- Pivot for a small hand lever on a cast iron block plane. It must stay in the lever when the lever is lifted off.
- Lever: 1.5 mm hardened sheet with a 2.5 mm hole, lying flat on the pad.
- Pad: a blind hole 4.1 mm across and 8.5 mm deep, in which the pin turns. The iron beside the hole is only 1.4 mm thick at the top.
- Datum is the pad's face. A knob passes over the lever, so stay under 4 mm above the lever's top.
- Side load up to 300 N, acting at the middle of the sheet.
- Turned by hand about 80° in all, lightly oiled, in damp air.
- Needed: 20,000 a year.

The pin is a headed blank in C10C, soft enough to rivet, and nickel plated. The 4 mm shank goes 7.5 mm into the hole, so the side load spreads down past the thin iron at the top and the end stays 1 mm off the floor.

A 2.4 mm tenon passes through the lever. The shoulder below it gives the riveting force something flat to bear on. With 300 N at half the sheet's thickness, the tenon bends with 300 × 0.75 / 1.36 mm³ = 166 MPa and shears at 66 MPa.

The set head is 3.6 mm across and 1.2 mm high, 1.5 by 0.5 tenon diameters. I have it spun over, not struck, because that takes far less force and the shank keeps its size for the hole.

The part in FreeCAD (millimetres):

```python
"""Mouth pin."""

import math

import FreeCAD as App
import Part
from FreeCAD import Vector

LEVER_T = 1.5
PIN_D, PIN_L, TENON_D = 4, 7.5, 2.4  # the lever is riveted down on the shoulder between them
PIN_HEAD_D, PIN_HEAD_H = 1.5 * TENON_D, 0.5 * TENON_D

end_r = 0.4
head_r = 0.8 * PIN_HEAD_H
top = LEVER_T + PIN_HEAD_H


def line(x1, z1, x2, z2):
    return Part.LineSegment(Vector(x1, 0, z1), Vector(x2, 0, z2)).toShape()


c45 = math.sqrt(0.5)
end_x, end_z = PIN_D / 2 - end_r, -PIN_L + end_r
head_x, head_z = PIN_HEAD_D / 2 - head_r, top - head_r

profile = Part.Wire([
    # From the end that turns in the pad to where the head is set.
    line(0, -PIN_L, end_x, -PIN_L),
    Part.Arc(
        Vector(end_x, 0, -PIN_L),
        Vector(end_x + end_r * c45, 0, end_z - end_r * c45),
        Vector(PIN_D / 2, 0, end_z),
    ).toShape(),
    line(PIN_D / 2, end_z, PIN_D / 2, 0),
    line(PIN_D / 2, 0, TENON_D / 2, 0),
    line(TENON_D / 2, 0, TENON_D / 2, LEVER_T),
    # The set head.
    line(TENON_D / 2, LEVER_T, PIN_HEAD_D / 2, LEVER_T),
    line(PIN_HEAD_D / 2, LEVER_T, PIN_HEAD_D / 2, head_z),
    Part.Arc(
        Vector(PIN_HEAD_D / 2, 0, head_z),
        Vector(head_x + head_r * c45, 0, head_z + head_r * c45),
        Vector(head_x, 0, top),
    ).toShape(),
    line(head_x, top, 0, top),
    line(0, top, 0, -PIN_L),
])

result = Part.Face(profile).revolve(Vector(0, 0, 0), Vector(0, 0, 1), 360)
Part.show(result)
```
